A small brushed motor drives a servo's gear train through this part, fixed on its shaft.
- Shaft: 1.50 mm, plain and round, ending 3.4 mm above the motor's front face. The motor's boss takes up the first 1.0 mm.
- On its way in from below, the assembled motor passes the part through a 4.0 mm hole in the gear deck.
- Driven wheel: aluminium, 52 teeth, 0.8 mm thick, from 2.5 to 3.3 mm above the motor's face; axis 9.15 mm away.
- A fixed bush closes the space above at 3.7 mm.
- 19,700 rpm free; 8.3 mN·m at stall, in both directions.
- The shop cuts module 0.3 and coarser, at 20°.
- 100,000 a year, put on by hand press.

Nine teeth at module 0.3 fit the centres exactly, since 0.3 × (9 + 52) / 2 = 9.15 mm, and give the largest reduction that the shaft allows with a sensible wall. The root circle is 2.19 mm, so 0.355 mm remains round the bore. With eight teeth it would be about 0.2 mm. The tips measure 3.51 mm and pass the 4 mm hole.

The tooth load is only 8.3 / 1.35 = 6 N, so free-cutting brass is strong enough. It also suits the press fit. The bore is reamed to 1.48 mm, and 0.02 mm on 1.5 mm stretches it by more than 1%; brass yields a little and keeps its grip, where a hardened ring this thin could crack.

The wheel needs only 0.8 mm of tooth width. I make the pinion 2.2 mm long for grip on the shaft; it ends level with the shaft's tip and clears the motor's boss by 0.2 mm.

The model, in FreeCAD:

```python
"""Motor pinion. Z = 0 is its lower end, 1.2 mm above the motor's front face, and Z points away from the motor."""

import math
import FreeCAD as App
import Part
from FreeCAD import Vector

FIRST_CENTRES = 9.15
MESH_1 = (0.3, 9, 52, FIRST_CENTRES)
PRESSURE_ANGLE, SHIFT = 20, 0.4  # the pinions are shifted out, and each wheel in as far as its centres ask
BACKLASH = 0.015  # off the thickness of the pinion's teeth
TOOTH_BREAK, TOPPING = 0.1, 0.05  # the pinions' tips are turned down by that part of the module, for a land
MOTOR_PINION_L = 2.2
MOTOR_PINION_BORE = 1.48
UP = Vector(0, 0, 1)


def polar(r, degrees):
    return Vector(r * math.cos(math.radians(degrees)), r * math.sin(math.radians(degrees)), 0)


def involute(angle):
    return math.tan(angle) - angle


def tip_d(module, teeth, shift):
    return module * (teeth + 2 + 2 * shift)


def pinion_of(mesh):
    return mesh[0], mesh[1], SHIFT


def half_tooth(module, teeth, shift, r):
    """Half the angle that an involute tooth fills at radius r."""
    pressure = math.radians(PRESSURE_ANGLE)
    pitch_r = module * teeth / 2
    roll = math.acos(min(1, pitch_r * math.cos(pressure) / r))
    thickness = module * (math.pi / 2 + 2 * shift * math.tan(pressure)) - BACKLASH
    return math.degrees(thickness / (2 * pitch_r) + involute(pressure) - involute(roll))


def toothed(pitch_line, teeth):
    """The face inside the line of one pitch, patterned all round."""
    edges = [edge.rotated(Vector(), UP, k * 360 / teeth) for k in range(teeth) for edge in pitch_line]
    return Part.Face(Part.Wire(Part.sortEdges(edges)[0]))


def gear_outline(module, teeth, shift):
    """Involute teeth with round roots, the first one on +X."""
    tip = tip_d(module, teeth, shift) / 2
    root = tip - 2.25 * module
    foot = max(module * teeth / 2 * math.cos(math.radians(PRESSURE_ANGLE)), root + 0.4 * module)
    heights = (0, 0.15, 0.4, 0.7, 1)  # a pinion's flank takes two arcs
    flank = [(r, half_tooth(module, teeth, shift, r)) for r in (foot + part * (tip - foot) for part in heights)]
    rising, falling = ([polar(r, side * half) for r, half in flank] for side in (-1, 1))
    tooth = []
    for n in range(0, len(flank) - 1, 2):
        tooth.append(Part.Arc(*rising[n:n + 3]).toShape())
        tooth.append(Part.Arc(*falling[n:n + 3]).toShape())
    tooth.append(Part.Arc(rising[-1], polar(tip, 0), falling[-1]).toShape())
    tooth.append(Part.Arc(falling[0], polar(root, 180 / teeth), polar(foot, 360 / teeth - flank[0][1])).toShape())
    return toothed(tooth, teeth)


def turned(*points):
    """The half section (radius, height) of a round piece."""
    corners = [Vector(r, 0, z) for r, z in points]
    return Part.Face(Part.makePolygon(corners + corners[:1]))


def pinion_profile(mesh, length):
    """A pinion's blank from its lower end upward: (diameter, height)."""
    tip, edge = tip_d(*pinion_of(mesh)) - 2 * TOPPING * mesh[0], TOOTH_BREAK
    return [(tip - 2 * edge, 0), (tip, edge), (tip, length)]


def pinion(mesh, bore, length):
    gear = gear_outline(*pinion_of(mesh)).extrude(UP * length)
    blank = [(d / 2, z) for d, z in pinion_profile(mesh, length)]
    r, edge = bore / 2, TOOTH_BREAK
    half = turned(*blank, (r + edge, length), (r, length - edge), (r, edge), (r + edge, 0))
    # the seam of the turned faces lies in a gap between teeth
    half = half.rotated(Vector(), UP, 180 / mesh[1])
    return gear.common(half.revolve(Vector(), UP, 360))


MOTOR_PINION = (MESH_1, MOTOR_PINION_BORE, MOTOR_PINION_L)

result = pinion(*MOTOR_PINION)
Part.show(result)
```
